Bar stock varies by 0.02 mm, and a collet closer with a fixed stroke would grip it unevenly; this spring sits in the pull of such a closer, on an indexing fixture, to even that out. A thrust ring 45.6 mm across pushes it rearward against a 42 mm flange on a 34.9 mm draw tube, all inside a 46 mm chamber. The pull is set to 5 kN, the thinner bar lets the collet go 0.057 mm further, and at least 3.75 kN must remain, out of a total stroke of only 0.87 mm; we need 1,000 a year, for a greased place that some coolant reaches.

The pull may fall by 1.25 kN in 0.057 mm, so the spring must be softer than 22 kN/mm. It must not be much softer, because its own give comes out of the 0.87 mm stroke.

A single dished washer does this in very little length. At 2.5 mm thick it gives an estimated 0.27 mm at 5 kN, still to be tested. That is 18.5 kN/mm, so the thinner bar keeps about 5 - 0.057 × 18.5 = 3.9 kN.

The dish is 0.5 mm, so at full pull the washer is still about 0.2 mm from flat and still springs. Its outer edge rests on the thrust ring and its bore edge on the tube's flange.

The outside is 45.2 mm, which leaves 0.4 mm a side in the chamber. The 35.2 mm bore centres it on the tube. It is turned from 42CrMo4, hardened to HRC 48 for spring, and blackened.

The part in FreeCAD (millimetres):

```python
"""Disc spring."""

import FreeCAD as App
import Part
from FreeCAD import Vector

THRUST_BORE = 35.2
THRUST_REAR = 107
DISC_D, DISC_T, DISC_DISH = 45.2, 2.5, 0.5
TUBE_FLANGE = THRUST_REAR + DISC_T + DISC_DISH


def section(*corners):
    """The half section of a turned piece, from (diameter, station) corners."""
    points = [Vector(d / 2, 0, z) for d, z in corners]
    return Part.Face(Part.makePolygon(points + points[:1]))


disc = section(
    (THRUST_BORE, THRUST_REAR + DISC_DISH),
    (DISC_D, THRUST_REAR),
    (DISC_D, THRUST_REAR + DISC_T),
    (THRUST_BORE, TUBE_FLANGE),
).revolve(Vector(0, 0, 0), Vector(0, 0, 1), 360)

result = disc
Part.show(result)
```
